A servo motor's rotor core is 180 mm long and built from sheets, 1,080,000 a year.
- It presses on a shaft of 50.04 mm with one straight key, 8 mm wide, that stands 3 mm above a 25 mm radius.
- The core carries five rows of eight glued magnet shells. Each shell spans 38°, has an inner radius of 40.55 mm, and is 2 mm thick at its edges.
- Each row is turned 1.5° from the next, and all rows share the one key.
- The magnets need something to locate them while the glue cures.
- 160 N m peak, 4,600 rpm.
- The press dies make one part per stroke, and we want one die for all rows.

One die and five row angles lead to a sheet with five keyways. Each lies under a different pole and is off that pole's centre by -3, -1.5, 0, 1.5 or 3°. Bonded into packs of 72, the same sheet gives any row, depending on which keyway takes the key.

The sheet is 0.5 mm electrical steel, 81 mm across, so the magnets sit on it with 0.05 mm of glue. Eight ribs, 1.2 mm high, stand between the poles. They are 6.7° wide, which leaves each magnet 0.15° of play on either side, and they stay below its 2 mm edge.

The bore is 50 mm, for a 0.04 press. Keyways are 3.3 deep, 0.3 clear above the key. The torque presses each pack on its key with only about 12 MPa. Three 5.5 mm holes sit under the poles without a keyway.

The model, in CadQuery:

```python
"""Rotor sheet. Ribs place the magnets."""

from math import cos, radians, sin
import cadquery as cq

PRESS = 0.04
SHEET_T, SHEETS = 0.5, 360
STACK_L = SHEET_T * SHEETS
POLES, MAGNET_ROWS, ROW_SKEW = 8, 5, 1.5
CORE_D, CORE_BORE, CORE_HOLE_D, CORE_HOLE_PCD = 81, 50, 5.5, 63
CORE_KEY = (8, 4, STACK_L)
CORE_KEYWAY_DEPTH = 3.3
KEYWAY_POLES = (-3, -2, 0, 2, 3)  # each row has its keyway, under one of these poles and off it by the row's skew
POLE_RIB_H, POLE_RIB_PLAY = 1.2, 0.15  # ribs between the magnets; the play in degrees
MAGNET_ARC = 38


def polar(radius, angle):
    return radius * cos(radians(angle)), radius * sin(radians(angle))


POLE_ANGLE = 360 / POLES
POLE_RIB_ARC = POLE_ANGLE - MAGNET_ARC - 2 * POLE_RIB_PLAY
KEYWAY_ANGLES = [pole * POLE_ANGLE - (row - MAGNET_ROWS // 2) * ROW_SKEW for row, pole in enumerate(KEYWAY_POLES)]
CORE_HOLES = [polar(CORE_HOLE_PCD / 2, pole * POLE_ANGLE) for pole in range(1 - POLES // 2, 1 + POLES // 2) if pole not in KEYWAY_POLES]

rib = [polar(r, way * POLE_RIB_ARC / 2) for r, way in ((CORE_D / 2 - 1, -1), (CORE_D / 2 + POLE_RIB_H, -1), (CORE_D / 2 + POLE_RIB_H, 1), (CORE_D / 2 - 1, 1))]
sheet = (
    cq.Workplane("XY")
    .circle(CORE_D / 2)
    .circle(CORE_BORE / 2)
    .pushPoints(CORE_HOLES)
    .circle(CORE_HOLE_D / 2)
    .extrude(SHEET_T)
)
for pole in range(POLES):
    sheet = sheet.union(
        cq.Workplane("XY")
        .transformed(rotate=(0, 0, (pole + 0.5) * POLE_ANGLE))
        .polyline(rib)
        .close()
        .extrude(SHEET_T)
    )
for angle in KEYWAY_ANGLES:
    sheet = sheet.cut(
        cq.Workplane("XY")
        .transformed(rotate=(0, 0, angle))
        .center(CORE_BORE / 2, 0)
        .rect(2 * CORE_KEYWAY_DEPTH, CORE_KEY[0] + PRESS)
        .extrude(SHEET_T)
    )

result = sheet
```
